- Joins a gripping hand to a robot's tool flange, and lets the whole hand come off for another.
- Datum: the flange's face and axis.
- Flange, ISO 9409-1-31.5-4-M5: 40 mm outside diameter, four M5 threads on a 31.5 circle, a 5 mm locating pin standing out 5 mm on that circle. A fixed housing lies 9 mm behind the face.
- Hand: a 60 mm square aluminium tube, its inside 48 × 44 with cut corners, and M4 threads in its end at ±24.5 both ways. Its far end can be opened, so a long driver reaches down the tube.
- Load: 5 kg, 90 mm ahead and 113 mm to the side; 29 N m at peak.
- Steam, broth and detergent.
- Yearly need: 3000.

Two screw patterns have to share one small plate. The M5 screws go in from inside the tube, so the M4 screws that hold the tube must come from the flange's side, with countersunk heads. The plate is fixed to the tube first, and then the hand goes on the robot as one unit.

It is a 60 mm square, flush with the tube, and 11 thick. A bore of 40 mm, 3 deep, fits over the flange and centres the hand. That leaves 8 mm under the M5 heads and 6 mm to the fixed housing behind. A reamed 5 mm hole, 6 deep, takes the pin and sets the angle.

The M5 screws stand 22.3 mm apart, so 29 N m pulls each of a pair with about 650 N.

A slice of 6061-T6 square bar already has the outline, so only the two faces and the holes are milled. Its finish is still specified as bare aluminium, which salty broth and detergent attack, so it must be anodised. That protects it from steam, broth and a neutral detergent; a strongly alkaline one strips the coating and must be kept off.

The model, in CadQuery:

```python
"""Hand adapter."""

import cadquery as cq

LEAD_IN = 0.5
CLEAR = {3: 3.4, 4: 4.5, 5: 5.5, 6: 6.6, 10: 11}
FLANGE_D = 40
FLANGE_PCD = 31.5
HAND = 60
HAND_PLATE = 8


def facing_back(x):
    """The plane across X that faces back, with its x along Y."""
    return cq.Workplane(cq.Plane(origin=(x, 0, 0), xDir=(0, 1, 0), normal=(-1, 0, 0)))


HAND_CORNERS = [(u * (HAND / 2 - 5.5), v * (HAND / 2 - 5.5)) for u in (1, -1) for v in (1, -1)]

adapter = (
    cq.Workplane("YZ", origin=(-3, 0, 0))
    .rect(HAND, HAND)
    .extrude(HAND_PLATE + 3)
    # Flange seat with its lead-in
    .copyWorkplane(facing_back(-3))
    .hole(FLANGE_D, 3)
    .faces("<X")
    .edges("%CIRCLE")
    .chamfer(LEAD_IN)
    # Flange screws
    .faces(">X")
    .workplane(origin=(HAND_PLATE, 0, 0))
    .polarArray(FLANGE_PCD / 2, 45, 360, 4)
    .hole(CLEAR[5])
    # Reamed pin hole in the floor of the seat
    .copyWorkplane(facing_back(0))
    .pushPoints([(FLANGE_PCD / 2, 0)])
    .cskHole(5, 5 + 2 * LEAD_IN, 90, depth=6)
    # Countersunk screws of the hand
    .copyWorkplane(facing_back(-3))
    .pushPoints(HAND_CORNERS)
    .cskHole(CLEAR[4], 2.24 * 4, 90)
)

result = adapter
```
